- Closes the back and sides of a prosthetic finger's first segment, which is a pair of steel rails.
- Datum: the knuckle's pivot; x toward the fingertip, z toward the palm.
- Rails: 11.7 mm wide overall up to x = 25, and 13.5 mm from x = 31. Their back edges are bevelled at 45°, and a bridge between them has its back at z = -3.4.
- Pivots at (0, 0) and (39, 2.5), each with 4 mm heads standing 1.2 mm outside the rails.
- A 2 mm cross pin, 14 mm long, runs on an arc from (12, 9) through (15, 5.8) to (20, 5).
- The knuckle bends by up to 90°, the middle joint to about 107°.
- The knuckle stands between the rails, 7.2 mm wide, and reaches x = 11 when the finger is open. The fingertip segment is up to 13.2 mm wide.
- The next finger leaves room for a width of 18 mm.
- Bag handles press on the palm side; knocks come from the back.
- Rain and sweat. 2,000 a year.

The steel carries the finger's loads, so this part only has to cover it and take knocks. PC-ABS is tough enough, and the rounded back and thin walls suit injection moulding.

It is a trough that slips over the rails from behind. Inside, it follows their step and their bevels with 0.05 mm for a bond line, which the draft widens to between 0.1 and 0.2 mm at the palm edge. The side walls are about 1.3 mm thick in the middle. The outside is 14.4 mm wide there and 16 mm at the middle joint, within the room between fingers.

From x = 12 to x = 31 the palm edge lies 0.5 mm below the rails' edge, so a bag's handle rests on steel there. Round the pivots the cover stands 0.25 mm above the steel. The cross pin reaches past the rails, so the sides have a curved slot 2.4 mm wide along its path. Openings of 4.4 mm clear the pivots' heads. Both ends are notched at the back, which lets the knuckle and the fingertip segment swing.

The part in CadQuery (millimetres):

```python
"""Finger cover medium."""

import math
import cadquery as cq

GLUE = 0.05  # bond line
LENGTH = 39  # proximal segment, medium
JOINT_RISE = 2.5  # the middle joint lies this far to the palm side of the knuckle
PIVOT_HEAD = 4
CROSS_PIN = (12, 9)
SLOT = (CROSS_PIN, (15, 5.8), (20, 5))
SLOT_W = 2.1
RAIL_T = 1.5
RAIL_IN = 4.35  # half gap between the rails at the knuckle
RAIL_END_IN = 5.25  # and at the middle joint
JOG = (14, 8)  # back from the middle joint
BRIDGE_Z = (-3.4, -2)
EAR_R = 4.1
COVER_SET = 0.5  # the rails' bright edge stands above the cover
COVER_TOP = 30
COVER_MID = 1
DRAFT = 0.5


def belt(*wheels):
    """The side view inside a belt that runs anticlockwise round circles (x, z, r); a negative r is a hollow, none a corner."""
    wheels = [(cq.Vector(w[0], w[1]), w[2] if len(w) > 2 else 0) for w in wheels]
    runs = []
    for (a, ra), (b, rb) in zip(wheels, wheels[1:] + wheels[:1]):
        angle = math.atan2(b.y - a.y, b.x - a.x) + math.asin((ra - rb) / (b - a).Length)
        out = cq.Vector(math.sin(angle), -math.cos(angle))
        runs.append((a + out * ra, b + out * rb))
    outline = cq.Workplane("XZ").moveTo(runs[0][0].x, runs[0][0].y)
    for (_, end), (following, _) in zip(runs, runs[1:] + runs[:1]):
        outline = outline.lineTo(end.x, end.y)
        if (following - end).Length > 1e-6:
            outline = outline.tangentArcPoint((following.x, following.y), relative=False)
    return outline.close()


def section(x, half, back, n):
    """The outline across X: half as wide at height COVER_MID, from back to COVER_TOP high; n is 2 for an ellipse, 6 nearly square."""
    edges = []
    for high, power in ((COVER_TOP - COVER_MID, 9), (back - COVER_MID, n)):
        lean = min(math.tan(math.radians(DRAFT)) * abs(high), 0.6 * half)
        fine = []
        for k in range(401):
            t = k * math.pi / 400
            rise = abs(math.sin(t)) ** (2 / power) if 0 < k < 400 else 0
            reach = math.copysign(abs(math.cos(t)) ** (2 / power), math.cos(t))
            fine.append(((half - lean * rise) * reach, COVER_MID + high * rise))
        run = [0]
        for a, b in zip(fine, fine[1:]):
            run.append(run[-1] + math.dist(a, b))
        points, i = [fine[0]], 0
        for k in range(1, 12):
            s = run[-1] * k / 12
            while run[i + 1] <= s:
                i += 1
            f = (s - run[i]) / (run[i + 1] - run[i])
            points.append(tuple(a + (b - a) * f for a, b in zip(fine[i], fine[i + 1])))
        points.append(fine[-1])
        ways = [cq.Vector(0, -lean, sign * high).normalized() * (run[-1] / 12) for sign in (1, -1)]
        edges.append(
            cq.Edge.makeSpline(
                [cq.Vector(x, y, z) for y, z in points],
                tangents=ways,
                parameters=[float(k) for k in range(13)],
                scale=False,
            )
        )
    return cq.Wire.assembleEdges(edges)


def even(rows, steps, count):
    """Rows of numbers at even steps, on curves that pass through the given ones and never overshoot them."""
    rates = [[(v - u) / h for u, v in zip(a, b)] for a, b, h in zip(rows, rows[1:], steps)]
    slopes = [
        rates[0],
        *([2 * p * q / (p + q) if p * q > 0 else 0 for p, q in zip(a, b)] for a, b in zip(rates, rates[1:])),
        rates[-1],
    ]
    for i in range(count):
        s, k = i * sum(steps) / (count - 1), 0
        while k < len(steps) - 1 and s > steps[k]:
            s, k = s - steps[k], k + 1
        t, h = s / steps[k], steps[k]
        yield [
            (1 + 2 * t) * (1 - t) ** 2 * a + t * (1 - t) ** 2 * h * p + t * t * (3 - 2 * t) * b + t * t * (t - 1) * h * q
            for a, b, p, q in zip(rows[k], rows[k + 1], slopes[k], slopes[k + 1])
        ]


def body(rows):
    """A smooth solid along X through rows (x, half, back, n)."""
    steps = [math.hypot(b[0] - a[0], max(abs(b[1] - a[1]), abs(b[2] - a[2]))) for a, b in zip(rows, rows[1:])]
    return cq.Workplane(obj=cq.Solid.makeLoft([section(*row) for row in even(rows, steps, 20)]))


def rail_side(inset, back):
    """A proximal rail seen from the side; inset lowers its palm edge and adds half as much to the ears' radius, back deepens its other edge."""
    ear = EAR_R + inset / 2
    return belt(
        (0, 0, ear),
        (7.5, -4.3),
        (11, -back),
        (LENGTH - 10, -back),
        (LENGTH - 6, -2.3),
        (LENGTH, JOINT_RISE, ear),
        (29.5, 14, -8 - inset),
        (*CROSS_PIN, 2.7 - inset),
        (6.4, 7, -2.8),
    )


def pin_slot(width):
    line = [cq.Vector(*point) for point in SLOT]
    centre = cq.Edge.makeThreePointArc(*line).arcCenter()
    outer = [(p + (p - centre).normalized() * (width / 2)).toTuple()[:2] for p in line]
    inner = [(p - (p - centre).normalized() * (width / 2)).toTuple()[:2] for p in line]
    return (
        cq.Workplane("XZ")
        .moveTo(*outer[0])
        .threePointArc(outer[1], outer[2])
        .tangentArcPoint(inner[2], relative=False)
        .threePointArc(inner[1], inner[0])
        .tangentArcPoint(outer[0], relative=False)
        .close()
    )


def cover_room():
    """The inside of a proximal cover, with the notches for knuckle and middle joint."""
    wires = []
    for x, gap in ((-8, RAIL_IN), (LENGTH - JOG[0], RAIL_IN), (LENGTH - JOG[1], RAIL_END_IN), (LENGTH + 8, RAIL_END_IN)):
        w, floor = gap + RAIL_T + GLUE, BRIDGE_Z[0] - GLUE - 3.4 * (x < 0)
        edge = [(w + 0.2, 18), (w, w - 7.3), (floor + 7.3, floor)]
        points = [cq.Vector(x, y, z) for y, z in edge] + [cq.Vector(x, -y, z) for y, z in edge[::-1]]
        wires.append(cq.Wire.makePolygon(points, close=True))
    room = cq.Workplane(obj=cq.Solid.makeLoft(wires, True))

    near, far = RAIL_IN + RAIL_T + GLUE, RAIL_END_IN + RAIL_T + GLUE
    for edge in (
        [(-9, near), (6, near), (10.5, 4), (12.6, 2.2)],
        [(LENGTH - 7, 4), (LENGTH - 5.5, far), (LENGTH + 9, far)],
    ):
        notch = (
            cq.Workplane("XY", origin=(0, 0, -9))
            .polyline([(x, -y) for x, y in edge] + edge[::-1])
            .close()
            .extrude(27, taper=-0.6)
        )
        room = room.union(notch)
    return room


def cover_form():
    rows = [
        (-5, 7.7, -7, 6),
        (3, 7.7, -6.8, 5),
        (13, 7.2, -6.1, 3),
        (LENGTH - 17, 7.2, -5.5, 3),
        (LENGTH - 8, 8, -5.1, 3.3),
        (LENGTH + 5, 8, -5, 5),
    ]
    # room for the screw heads
    heads = (
        cq.Workplane("XZ")
        .pushPoints([(0, 0), (LENGTH, JOINT_RISE)])
        .circle((PIVOT_HEAD + 0.4) / 2)
        .extrude(10, both=True)
    )
    return (
        body(rows)
        .intersect(rail_side(COVER_SET, 8).extrude(10, both=True))
        .cut(pin_slot(SLOT_W + 0.3).extrude(10, both=True))
        .cut(heads)
    )


result = cover_form().cut(cover_room())
```
